- Keeps a small battery from rattling in the bay of a toy drone.
- Datum: the face of the bay's front wall, flat, about 21 mm wide and 7.9 mm high above the bay floor. The part stays on this wall when the battery is out.
- The battery rests on the bay floor. Its nose, 20 × 7.5 mm with rounded edges, meets the part square on.
- A springy catch in the bay floor, pressed down to let the battery out, holds its rear end 33.5 mm from the wall. Batteries are 32 ±0.4 mm long, so the gap to fill is 1.1 to 1.9 mm.
- It must press on every battery, yet let a thumb push the longest one home.
- 100,000 a year; 5 to 40 °C.

The gap varies by 0.8 mm, nearly half its largest value, so the filler has to be soft. A moulded spring finger would press on one spot of a foil pouch; foam spreads the force.

I take soft EVA strip, 2.5 mm thick. The shortest battery squeezes it by 0.6 mm and the longest by 1.4 mm, or 56 %. A 2 mm strip can miss the shortest battery altogether: such strip varies by about ±0.2 mm, and a 1.8 mm pad leaves 0.1 mm of play in the 1.9 mm gap. With 2.5 mm strip, even a piece of only 2.2 mm is squeezed by 0.3 mm. A 3 mm strip would be squeezed by 63 % and push back harder still.

At 10 × 6 mm it covers two fifths of the battery's nose and stays within its outline. At the middle squeeze of 1 mm I expect about 5 N, which is some 80 kPa over 60 mm²; that is to be tested. With the shortest battery and a thin strip the push is slight. The longest battery should meet about 9 N, or about 11 N if the strip is 2.8 mm thick; that too is to be tested. A pad 16 mm wide would push back 1.6 times as hard.

The strip comes with adhesive on one side, so a steel-rule die cuts the pad ready to stick on the wall. The corners have a 1 mm radius.

The part in build123d (millimetres):

```python
"""Foam pad."""

from build123d import *

PAD_W = 10
PAD_H = 6
PAD_T = 2.5  # even a thin strip fills the widest gap, 1.9
PAD_CORNER = 1

with BuildPart() as pad:
    with BuildSketch():
        RectangleRounded(PAD_W, PAD_H, PAD_CORNER)
    extrude(amount=PAD_T)

result = pad.part
```
